Closure for a small bottle of glass cleaner, opened with wet fingers at every filling. It has to seal in any position, yet let air in while a pump draws liquid out (up to 0.03 bar of suction).

Datum: the neck's axis is z, pointing out of the bottle, in mm. The neck is 17.4 across and ends at z = 6; the bottle's shoulder stays below z = 0. Two opposite lugs on the neck lie along y, are 3.6 wide with their outer corners rounded to 0.8, reach 10.2 from the axis and fill z = 2.6 to 5. A flat silicone ring, 18.4 outside, 4 bore and 2 thick, seals on the neck's end and should stay in the closure. It wants about 20% squeeze.

The bottle is soft HDPE, so the closure should not rely on fine threads. 100,000 a year.

With two lugs given, a bayonet is the quickest closure: in, a 60° turn, shut. PP resists the cleaner and is tough, and the cap is injection moulded, with two slides for the windows in its skirt.

The lugs enter through a slot and ride in these windows. Each window's lower edge rises by 0.45 mm, which draws the cap down. As drawn, the shut edge lies 0.05 mm below the lugs, and the ring pushes the cap out by that much. The inner face then lies at z = 7.65, so the 2 mm ring is squeezed to 1.65 mm, or 17.5%, which is near enough to the 20% wanted. The bore narrows to about 17.9 mm there and holds the 18.4 mm ring in the cap.

A 1 mm vent opens 4 mm off the axis, behind the ring. The ring covers it and lifts only when suction in the bottle lets air in.

A fin 3.4 mm thick crosses the cap and overhangs one side, to give wet fingers leverage.

The part in FreeCAD (millimetres):

```python
"""Filler cap."""

import math

import FreeCAD as App
import Part
from FreeCAD import Vector

DRAFT = 0.6
NECK_R, NECK_L, CAP_R, CAP_TURN = 8.7, 6, 12, 60
SEAL_T = 2
SEAL_SQUEEZE = 0.4

Z_AXIS = Vector(0, 0, 1)


def prism(points, direction):
    """The polygon through the points, extruded along direction."""
    vectors = [Vector(*p) for p in points]
    return Part.Face(Part.makePolygon(vectors + vectors[:1])).extrude(direction)


def inset(height, draft=DRAFT):
    """How far a drafted wall leans in over a height."""
    return height * math.tan(math.radians(draft))


def bayonet_slots():
    """The windows in which the bottle's lugs ride; their ramps draw the cap onto its seal."""
    profile = [(-6.4, 2.1), (1, 2.55), (6.4, 2.55), (6.4, 5.3), (-6.4, 5.3)]
    slot = prism([(x, -5, z) for x, z in profile], Vector(0, -30, 0))
    slot = slot.rotated(Vector(0, 0, 0), Z_AXIS, -CAP_TURN / 2)
    return slot.fuse(slot.rotated(Vector(0, 0, 0), Z_AXIS, 180))


cap = Part.makeCone(CAP_R, CAP_R - inset(19), 19)
depth = 20 - (NECK_L + 3)
cap = cap.cut(
    Part.makeCone(CAP_R - 1.8 - inset(depth), CAP_R - 1.8, depth, Vector(0, 0, 20 - depth))
)

# grip fin
lean = inset(19)
x0, x1, x2 = -CAP_R + 1, CAP_R + 3.5, CAP_R + 4.5
blade = prism(
    [(x0, -1.7, 0), (x0, 1.7, 0), (x0, 1.7 - lean, 19), (x0, -1.7 + lean, 19)],
    Vector(x1 - x0, 0, 0),
)
tip = prism(
    [(x1, -0.7, 0), (x2, -0.7, 0), (x2 - lean, -0.7, 19), (x1, -0.7, 19)],
    Vector(0, 1.4, 0),
)
# rounded corners of the tip, a quarter cone each
corner_1 = Part.makeCone(1, 1 - lean, 19, Vector(x1, 0.7, 0), Z_AXIS, 90)
corner_2 = Part.makeCone(1, 1 - lean, 19, Vector(x1, -0.7, 0), Z_AXIS, 90)
corner_2 = corner_2.rotated(Vector(x1, -0.7, 0), Z_AXIS, -90)
fin = blade.multiFuse([tip, corner_1, corner_2]).removeSplitter()
cap = cap.fuse(fin).removeSplitter()

profile = [(-14, -1), (17.5, -1), (17.5, 14), (11, 17), (-14, 8.8)]
side = prism([(x, -15, z) for x, z in profile], Vector(0, 30, 0))
top_edge = max(side.Edges, key=lambda e: e.CenterOfMass.z)
side = side.makeFillet(2, [top_edge])
cap = cap.common(side)

neck_h = NECK_L + SEAL_T - SEAL_SQUEEZE + 1
neck = Part.makeCone(NECK_R + 0.3, NECK_R + 0.3 - inset(neck_h, 0.5), neck_h, Vector(0, 0, -1))
cap = cap.cut(neck).cut(bayonet_slots())

# the lugs' way in
way_in = Part.makeBox(4.2, 2 * (NECK_R + 1.8), 4, Vector(-2.1, -(NECK_R + 1.8), -1))
way_in = way_in.rotated(Vector(0, 0, 0), Z_AXIS, -CAP_TURN)
cap = cap.cut(way_in)

# vent: the seal lies on it and lifts only to let air in
cap = cap.cut(Part.makeCylinder(0.5, 5, Vector(0, 4, 7)))

result = cap.removeSplitter()
Part.show(result)
```
